- Leads a drone's plug-in tank or battery straight down into its connector and holds it there against sideways loads.
- Datum: the upright mounting face, with z = 0 at the top of the frame beam behind it. The beam is 40 high; a pair of M5 bolts crosses it at z = -20, 42 apart.
- The tank's rib is 23 wide, its crest 7.5 from the mounting face.
- The battery's rib is 24 wide, its crest 6.6 from the face; the battery's side stands at 12.6.
- The part should still guide at z = -95.
- An index plunger, M10 × 1 with a 5 mm pin, works from behind at z = -75 and enters the rib's path.
- The user may start several millimetres off, in gloves.
- Load: 160 N on a rib's flank. Spray and grit.
- 900 a year, one shape for both uses.

The tightest neighbour is the battery: its side at 12.6 mm and its crest at 6.6. That fixes a block 12 mm thick with a groove 6 deep, which leaves 0.6 at each. The groove is 24.6 wide, enough for both ribs to slide with grit about.

I mill it from 6061-T6 and anodise it. Groove, funnel and bolt seats all open to the front, and the plunger's hole runs through the groove's floor. It is drawn plain at 10 mm but must be tapped M10 × 1, because the plunger screws into the 6 mm that are left there.

The length is 100 mm, so 60 hang below the beam and carry the latch. The width is 56, because the bolts' sunk seats span 42 + 11 = 53. They are 6 mm deep, which keeps the heads out of the way of the load.

Over the top 12 mm the groove opens out at 30 degrees, almost 7 mm a side, and the face leans back at the same angle. A tank lowered a little off the middle then finds its own way in.

CAD program (CadQuery, mm):

```python
"""Guide. A grooved slide for the ribs of tank and battery. Its back is at x = 0, its top at z = 0."""

import math
import cadquery as cq

CLEAR = {3: 3.4, 4: 4.5, 5: 5.5}  # clearance holes
ARM_Z = 670  # height of the arms' axes
STUB = 40
FRAME_TOP = ARM_Z + STUB / 2
RIB_W = 24
RIB_H = 6
LATCH_Z = 615
GUIDE_W, GUIDE_T, GUIDE_L, GUIDE_PLAY, GUIDE_BOLTS, GUIDE_SINK = 56, 12, 100, 0.6, 42, (11, 6)
GUIDE_FUNNEL, GUIDE_FLARE = 12, 30  # at the top, face and groove open out over this depth, at this angle
PLUNGER_D = 10


def tan(angle):
    return math.tan(math.radians(angle))


def both_sides(half):
    """A closed outline from its right half."""
    return [*half, *((-x, y) for x, y in reversed(half))]


rib = RIB_W

groove, floor, flare = rib + GUIDE_PLAY, GUIDE_T - RIB_H, GUIDE_FUNNEL * tan(GUIDE_FLARE)
groove_cut = (
    cq.Workplane("YZ")
    .workplane(offset=floor)
    .polyline(both_sides([(groove / 2, -GUIDE_L), (groove / 2, -GUIDE_FUNNEL), (groove / 2 + flare, 0)]))
    .close()
    .extrude(RIB_H)
)
face_cut = (
    cq.Workplane("XZ")
    .polyline([(GUIDE_T, -GUIDE_FUNNEL), (GUIDE_T, 0), (GUIDE_T - flare, 0)])
    .close()
    .extrude(GUIDE_W, both=True)
)
guide = (
    cq.Workplane("YZ")
    .center(0, -GUIDE_L / 2)
    .rect(GUIDE_W, GUIDE_L)
    .extrude(GUIDE_T)
    .edges("|X")
    .fillet(4)
    .cut(groove_cut)
    .cut(face_cut)
    .copyWorkplane(cq.Workplane("YZ", origin=(GUIDE_T, 0, 0)))
    .pushPoints([(y, ARM_Z - FRAME_TOP) for y in (-GUIDE_BOLTS / 2, GUIDE_BOLTS / 2)])
    .cboreHole(CLEAR[5], *GUIDE_SINK)
    .pushPoints([(0, LATCH_Z - FRAME_TOP)])
    .hole(PLUNGER_D)
)

result = guide
```
